- Turns a motor's rotation into the stroke of a water gate, and must hold its position without power.
- Datum: the lower face of a 626 ball bearing (6 mm bore, 6 thick), z upward. The bearing takes thrust both ways.
- A thin M6 nut, 3 mm high, sits on the bearing.
- Above it a floating coupling disc has a slot 3.1 mm wide, from z = 9.5 to its floor at z = 14.
- A seal for an 8 mm shaft lies between z = -6 and -1.
- The bronze nut has a Tr8 × 1.5 thread, which travels between z = -164 and -13. It sits on top of a tube of 9 mm bore, which travels with it and takes in the screw's foot.
- Thrust: 290 N upward, 470 N downward. Torque: up to 0.38 N m, at 60 rpm.
- Greased, but damp. 3,000 a year.

Stainless 304 rod of 8 mm suits seal, nut and damp. The thread is cut by a die head on the full diameter, from the foot at z = -166 to z = -10. Above that the rod stays plain for the seal's lip. The 1.5 mm pitch gives a lead angle of 3.8°, so the screw locks itself.

At z = 0 the rod steps down to a 5.99 mm journal, and the shoulder takes the closing thrust. On a free length of 156 mm the 6.2 mm core buckles at about 5.7 kN, far above 290 N. The M6 thread starts from a relief 4.7 mm across, which reaches 1.4 mm down into the bearing, so the nut clamps the ring before the thread runs out. The relief is the weakest section in tension: 470 N gives 27 MPa.

The top 5 mm is milled to a tang 3 mm thick, for the disc's slot. A 1 mm chamfer at the foot starts the screw in its nut.

The part in OpenSCAD (millimetres):

```openscad
// Lead screw. The shoulder that takes the thrust lies at z = 0.

$fn = 96;
eps = 0.01;

HEIGHT = 1500;
TEE_ARM = 43;
TEE_SOCKET = 30;
TEE_STOP = TEE_ARM - TEE_SOCKET;
RISE = 180;
POST_FREE = 144;
HEAD_H = 64;
ANTENNA_H = 165;
STAKE_DEEP = HEIGHT - ANTENNA_H - HEAD_H - POST_FREE - RISE - 2 * TEE_ARM;  // in the mud under the frame
BOTTOM_Z = STAKE_DEEP + TEE_ARM;
CROSSBAR_Z = BOTTOM_Z + RISE;
FRAME_TOP = CROSSBAR_Z + TEE_ARM;
SPIGOT_Z = 7.5;
BUSH_WEB = 2;
BUSH_Z = CROSSBAR_Z + SPIGOT_Z + 0.2;
BUSH_SEAT = CROSSBAR_Z + TEE_STOP - BUSH_Z;
SHUT = -13;
OVERTRAVEL = 8;  // the nut runs on past shut while the frame gives under the pinch
NUT_SEAT = 5;
NUT_Z = BUSH_Z + BUSH_SEAT + BUSH_WEB - SHUT + OVERTRAVEL;
HEAD_Z = FRAME_TOP + POST_FREE;
FLOOR = 3;
SCREW_D = 8;
JOURNAL_D = 6;
BEARING_W = 6;
BEARING_Z = FLOOR - BEARING_W;
RELIEF_D = 4.7;
RELIEF_W = 1.6;
RELIEF_Z = BEARING_W + 0.2 - RELIEF_W;
DISC_Z = 6.5;
TANG_W = 3;
TANG_H = 4.5;
JOURNAL_L = DISC_Z + TANG_H - BEARING_Z;
JOURNAL_TANG = TANG_H + 0.5;
SCREW_FOOT = NUT_Z + NUT_SEAT + SHUT - OVERTRAVEL - 2;
SCREW_L = HEAD_Z + BEARING_Z - SCREW_FOOT;  // up to the shoulder

JOURNAL_PLAY = 0.01;
SEAL_LEAD = 1;
THREAD_LEAD = 0.7;

r = SCREW_D / 2;
journal = (JOURNAL_D - JOURNAL_PLAY) / 2;

module screw() {
    difference() {
        rotate_extrude()
            polygon([
                [0, -SCREW_L],
                [r - 1, -SCREW_L],
                [r, 1 - SCREW_L],
                [r, -SEAL_LEAD],
                [r - 0.3, 0],
                [journal, 0],
                [journal, RELIEF_Z],
                [RELIEF_D / 2, RELIEF_Z],
                [RELIEF_D / 2, RELIEF_Z + RELIEF_W],
                [journal, RELIEF_Z + RELIEF_W],
                [journal, JOURNAL_L - THREAD_LEAD],
                [journal - THREAD_LEAD, JOURNAL_L],
                [0, JOURNAL_L]
            ]);
        for (side = [-1, 1])
            translate([0, side * (TANG_W + JOURNAL_D) / 2, JOURNAL_L - JOURNAL_TANG])
                linear_extrude(JOURNAL_TANG + eps)
                    square([SCREW_D, JOURNAL_D], center = true);
    }
}

screw();
```
